- Pivot for the rocking lever that drives a sewing machine's needle.
- Datum: the middle of the lever's hub, which is 30 mm long and bored 15 mm. An M4 set screw enters the hub radially at the datum. The lever and this part must rock together.
- On each side is a bronze bush, reamed to 15 mm, from 15.2 to 31.2 mm from the datum.
- Threaded plugs close the housing 32 mm from the datum on each side.
- It goes in endwise through one bush and must come out the same way for service.
- It swings 15° each way, 2,200 times a minute, under up to 600 N from needle, drive rod and moving masses together. Oil comes from cups.
- One in each machine, 400 machines a year.

The motion is a short, fast rocking, which never builds a full oil film, so the surface has to be hard. I take a length of hardened shafting and grind it to 14.96 mm, 0.04 mm under the reamed bores. Keeping the play on the shaft lets one standard reamer do every hole.

Even if one bush took all 600 N, the pressure would be 600 / (15 × 16) = 2.5 MPa, which is low for bronze.

The length is 62 mm: it fills both bushes almost to their ends and leaves 2 mm in all between the plugs. Chamfers of 0.6 mm lead it in.

At mid-length I grind a flat 0.6 mm deep and 8 mm long for the set screw, as the shafting's hard skin would blunt an ordinary milling cutter. It keeps the shaft from turning in the lever, and any burr the screw raises lies below the round surface, so the shaft still draws out through the bush.

The part in CadQuery (millimetres):

```python
"""Lever shaft. The needle lever's set screw bears on its flat.

z = 0 is one end of the shaft; the datum, the middle of the lever's hub, is at z = 31.
"""

import cadquery as cq

PLAY = 0.04
SHAFT_D = 15
FLAT_L = 8
LEVER_SHAFT_L = 62
LEVER_FLAT = 0.6  # on the lever's shaft, under its set screw
JOURNAL_R = (SHAFT_D - PLAY) / 2


def make_shaft(d, length):
    return cq.Workplane("XY").circle((d - PLAY) / 2).extrude(length).faces("<Z or >Z").edges().chamfer(0.6)


flat = (
    cq.Workplane("XY", origin=(0, JOURNAL_R - LEVER_FLAT, LEVER_SHAFT_L / 2))
    .box(16, 4, FLAT_L, centered=(True, False, True))
)

result = make_shaft(SHAFT_D, LEVER_SHAFT_L).cut(flat)
```
